Behind each of the two shaft seals in a vane motor, something must stop a 6 x 1.5 O-ring from being blown out of its 8.5 mm gland along a 5.99 mm turning shaft. It lies in a 14.99 mm bore, and a fixed ring holds it from outside: a bush of 10 mm bore at one end, a bearing's outer ring of 11.4 mm inside diameter at the other. In the same plane turns the bearing's inner ring, 8.9 mm across, which must not be touched, nor must a 9.96 mm foot that turns in the bush and ends 0.1 mm short of its face; air pushes with 20 N, or 30 N at proof, and 8,000 are needed a year, each fitting either end.

The part must be held at its rim and support the seal at its bore, and it must miss what turns in between. A flat washer would rub on the bearing's inner ring. This one is dished by 0.3 mm: the middle, 9.6 mm across, stands off the inner ring, while the rim from 10.2 to 14.8 mm lies flat on either fixed ring.

The 6.3 mm bore leaves about 0.15 mm round the shaft, a gap small enough for a 1.5 mm cord at this pressure. The outside leaves 0.19 mm in the bore, so the ring drops in.

It is stamped from 0.46 mm stainless 304, which needs no plating beside moist air. Dishing, piercing and blanking follow each other in one strip.

The part in build123d (millimetres):

```python
"""Back-up ring. Its rim lies on the bearing's outer ring or on the bush; the dish stands clear of what turns."""

from build123d import *

SHAFT_HOLE_D = 6.3
BACKUP_D = 14.8
BACKUP_T = 0.46
DISH_D = 9.6
DISH_H = 0.3


def outline(points, plane=Plane.XZ):
    """A closed sketch through points; a third number rounds that corner."""
    with BuildSketch(plane) as sketch:
        with BuildLine():
            Polyline(*[p[:2] for p in points], close=True)
        make_face()
        for p in points:
            if len(p) > 2:
                fillet(sketch.vertices().sort_by_distance((*p[:2], 0))[0], p[2])
    return sketch.sketch


bore, top, foot = SHAFT_HOLE_D / 2, DISH_D / 2, DISH_D / 2 + DISH_H
under = [(bore, DISH_H), (top, DISH_H), (foot, 0), (BACKUP_D / 2, 0)]
with BuildPart() as ring:
    revolve(outline(under + [(r, z + BACKUP_T) for r, z in under[::-1]]), Axis.Z)

result = ring.part
```
